In the top of a robot toy's head, a set of 20 flash cards waits to be played. Each is 57 x 87 x 0.4 mm. This part carries them, sloping down toward the face at 16 degrees. Datum D is the line where the cards' lower face meets their front stop; distances run rearward along the slope.

- The head's two halves close on it from the sides. Each has a groove from 1.7 mm below D's plane to 0.1 mm above it, closed in front by an upright rib whose rear face is 1.7 mm ahead of D. The lower ledge runs back to 57 mm, with its inner edge 31.1 mm from the middle.
- The head's inner walls are 37.1 mm from the middle.
- The opening above is 62 mm wide and ends 66 mm behind D.
- A child's finger may press down with 45 N in the middle.
- Children must be able to grip the cards' rear end.
- Dry indoor use, 30,000 a year.

The grooves can hold the part with no fastener, so its floor is a 1.6 mm plate, 73.8 mm wide where the halves grip it. Behind 57 mm it narrows to 61.4 mm to enter the opening and ends at 65.5 mm, just short of the opening's rear edge, which keeps it from sliding back. The cards overhang it by 21.5 mm, where fingers take them. A front wall 19.9 mm high stops the cards; twenty make a pile of only 8 mm.

The finger decides the underside. Across the 62 mm between ledges, 45 N bends the floor with 45 x 62 / 4 = 700 N·mm. Three joists, 1.2 mm thick and 7 mm deep, run crosswise. The middle one with 17 mm of floor sees about 30 MPa, under the 42 MPa at which ABS yields.

It is injection moulded in ABS and parts at the top of its floor. The wall draws upward and the joists downward.

The model, in build123d:

```python
"""Card rest. Its floor's top is z = 0, and the cards lean on the wall at x = 0."""

from build123d import *

THIN_WALL = 1.6
RIB = 1.2
DRAFT = 1
RIB_DRAFT = 0.5
WELL_SIDE = 31
REST_L, REST_WIDE_L, REST_H, REST_SIDE = 65.5, 57, 19.9, 36.9
REST_JOISTS, JOIST_H = (16, 33, 50), 7


def drafted(outline, root, tip, angle=DRAFT):
    """The outline, true at the height root, drawn to the height tip with draft."""
    prisms = []
    for face in outline.faces():
        with BuildPart() as prism:
            extrude(face.moved(Pos(Z=root)), abs(tip - root), dir=(0, 0, tip - root))
            draft(prism.faces().filter_by(Plane.XY, reverse=True), Plane((0, 0, root), z_dir=(0, 0, tip - root)), angle)
        prisms.append(prism.solid())
    return Part(prisms)


def oblong(x0, x1, y0, y1, place=Location()):
    with BuildSketch() as sketch:
        with Locations(place * Pos(x0, y0)):
            Rectangle(x1 - x0, y1 - y0, align=Align.MIN)
    return sketch.sketch


with BuildSketch() as floor:
    add([oblong(-THIN_WALL, REST_WIDE_L, -REST_SIDE, REST_SIDE), oblong(0, REST_L, -WELL_SIDE + 0.3, WELL_SIDE - 0.3)])
    fillet(floor.vertices().filter_by_position(Axis.X, 1, REST_L), 1)
with BuildPart() as rest:
    add(drafted(floor.sketch, 0, -THIN_WALL))
    add(drafted(oblong(-THIN_WALL, 0, -REST_SIDE, REST_SIDE), 0, REST_H, RIB_DRAFT))
    for u in REST_JOISTS:  # they carry a finger's push to the shells' ledges
        add(drafted(oblong(u - RIB / 2, u + RIB / 2, -WELL_SIDE + 0.5, WELL_SIDE - 0.5), -THIN_WALL, -THIN_WALL - JOIST_H, RIB_DRAFT))

result = rest.part
```
